An upright insulating wall is to part the feeder's terminals from the breakers in a 480 V panelboard, and it's lowered into place after the three live bars that pass through it. Taking x from the pan's middle and heights from the pan, the bars are 101.6 mm wide about x = -34.5 and lie between 25.4 and 95.3 mm up, the live parts to be screened reach x = 404, and the front covers begin 184.3 mm up. Two brackets behind the wall have 6.4 mm clip holes at x = -269, 13.3 and 103.3 mm up, and x = 217, 13.3 and 121.3 up; an 84 mm wide, 1.52 mm thick foot crosses under it at x = -222, and a removable panel puts two tongues, 44 × 3.2 mm, through it at x = ±150 with their undersides 164.3 mm up; the copper runs up to 65 K above dry room air, and 2,000 a year are needed.

I make this wall from 3.2 mm GPO-3 glass-polyester laminate, which insulates, resists tracking and stands the warmth of the copper. Everything in it is a flat outline, so a router cuts it from sheet without a mould.

The bars are already in place, so their window is open at the bottom and the wall drops over them. It is 124 mm wide and 103.3 high. That leaves 11.2 mm at each side and 8.1 above, so the bars never touch the board and it gives no surface path from one phase to the next.

The board is 182.3 mm high, 2 mm under the covers, and runs from x = -375 to 410, just past the last live part. A 3.5 mm notch clears the foot on the pan.

Two slots, 49.2 × 4.2 mm, take the panel's tongues with 1 mm of play in height. The four clip holes are 7 mm, slightly larger than those in the brackets, to take up errors in bending.

The part in OpenSCAD (millimetres):

```openscad
// Lug barrier. Drawn flat, y upward from the pan. The bars pass the window without touching it.

$fn = 96;

// Evenly spaced places about a middle.
function spaced(count, pitch, middle = 0) =
    [for (i = [0 : count - 1]) middle + pitch * (i - (count - 1) / 2)];

GA12 = 2.66;
M6_CLEAR = 7;
CORNER_R = 3;
FACE_SCREW_X = [-320, 189];
PAN_X = -65;
PAN_Z = 18;
PAN_TOP = PAN_Z + GA12;
STACK_X = -99.5;
BOARD_T = 3.2;
BARRIER_X = [-375, 410];  // from the pan's middle; it reaches past the neutral bar
BARRIER_TOP = 203;
WINDOW_W = 124;
WINDOW_TOP = 124;
FOOT_X = -287;
FOOT_W = 84;
FOOT_NOTCH = 3.5;
CLIP_HOLES = [[[-14, 34], [-14, 124]], [[-37, 34], [-37, 142]]];  // beside each face screw, and above the box's back
SAFETY_Z = 185;
BOARD_CORNER = 6;
PANEL_TONGUES = spaced(2, pitch = 300);
PANEL_TONGUE_W = 44;
PANEL_PLAY = 1;
CLIPS = [for (i = [0 : len(FACE_SCREW_X) - 1]) for (hole = CLIP_HOLES[i])
    [FACE_SCREW_X[i] + hole[0], hole[1]]];

slot = BOARD_T + PANEL_PLAY;
eps = 0.01;

// A rectangle with rounded corners.
module rounded(size, radius, center = false) {
    offset(r = radius) offset(delta = -radius) square(size, center = center);
}

// A round-ended slot, its length measured between the end centres.
module oblong(length, width) {
    hull()
        for (x = [-length / 2, length / 2])
            translate([x, 0]) circle(d = width);
}

module openings() {
    translate([STACK_X - PAN_X, 0])
        rounded([WINDOW_W, 2 * (WINDOW_TOP - PAN_TOP)], BOARD_CORNER, center = true);
    translate([FOOT_X - PAN_X, 0])
        oblong(FOOT_W, 2 * FOOT_NOTCH);
    for (x = PANEL_TONGUES)  // for the safety panel
        translate([x, SAFETY_Z - PAN_TOP + slot / 2])
            oblong(PANEL_TONGUE_W + PANEL_PLAY, slot);
    for (clip = CLIPS)
        translate([clip[0] - PAN_X, clip[1] - PAN_TOP])
            circle(d = M6_CLEAR);
}

module barrier() {
    difference() {
        translate([BARRIER_X[0], 0, -BOARD_T])
            linear_extrude(BOARD_T)
                rounded([BARRIER_X[1] - BARRIER_X[0], BARRIER_TOP - PAN_TOP], CORNER_R);
        translate([0, 0, -BOARD_T - eps])
            linear_extrude(BOARD_T + 2 * eps)
                openings();
    }
}

barrier();
```
